Short levers are needed on the two cross shafts that lift a mower's deck, 12,000 a year. Each is welded to a 20 mm steel tube, between two longer arms that are fixed near the tube's ends. At 40 mm from the tube's axis, two of them hold the M6 thread of a joint screw for the rod that couples the shafts, and the third holds the hook of a 4 mm wire spring; one part should do both. The rod lies flat beside its two levers, with its middle 4.5 mm from the middle of their thickness. The rod can load the lever with 750 N across its length and 720 N along it, the spring with about 350 N.

A closed ring would have to be threaded on from the tube's end before the longer arms. I give the lever an open saddle instead, which is set against the tube from the side at any time and welded. The saddle is cut to a radius of 10.05 mm and spreads to 26 mm, so the weld has two horns to hold on to.

Laser-cut mild steel of 4 mm is enough. Beyond the saddle the arm is 17 mm wide, and the rod's 750 N act 22 mm further out: 16.5 N·m over 4 x 17² / 6 = 193 mm³ make 85 MPa, and the load along the arm adds 11. As the rod pulls 4.5 mm beside the lever's middle, its 720 N also bend the lever sideways: 3.24 N·m over 17 x 4² / 6 = 45.3 mm³ add 71. That makes 167 MPa in one corner of the section, and mild steel yields at 235. The 750 N twist the lever too, but that shear of 44 MPa peaks in the middle of the wide faces, where the bending is less.

The single 6.6 mm hole clears the M6 thread and takes the 4 mm hook as well. The tip is rounded about it.

The model, in FreeCAD:

```python
"""Tie arm."""

from math import radians, sin

import FreeCAD as App
import Part
from FreeCAD import Vector

SHAFT_D = 20
LINK_T = 4
TIE_ARM = 40

reach = TIE_ARM

# Rounded corners at the far end
r = 8.4
end = reach + 8.5
cx, cy = end - r, 8.5 - r
d = r * sin(radians(45))

sides = Part.makePolygon([
    Vector(cx, 8.5, 0),
    Vector(18, 8.5, 0),
    Vector(10, 13, 0),
    Vector(5, 13, 0),
    Vector(5, -13, 0),
    Vector(10, -13, 0),
    Vector(18, -8.5, 0),
    Vector(cx, -8.5, 0),
])
lower = Part.Arc(Vector(cx, -8.5, 0), Vector(cx + d, -cy - d, 0), Vector(end, -cy, 0))
tip = Part.LineSegment(Vector(end, -cy, 0), Vector(end, cy, 0))
upper = Part.Arc(Vector(end, cy, 0), Vector(cx + d, cy + d, 0), Vector(cx, 8.5, 0))

outline = Part.Wire(sides.Edges + [lower.toShape(), tip.toShape(), upper.toShape()])
arm = Part.Face(outline).extrude(Vector(0, 0, LINK_T))

# Pin hole and shaft clearance
pin_hole = Part.makeCylinder(3.3, LINK_T + 2, Vector(reach, 0, -1))
shaft = Part.makeCylinder(SHAFT_D / 2 + 0.05, LINK_T + 2, Vector(0, 0, -1))

result = arm.cut(pin_hole).cut(shaft)
Part.show(result)
```
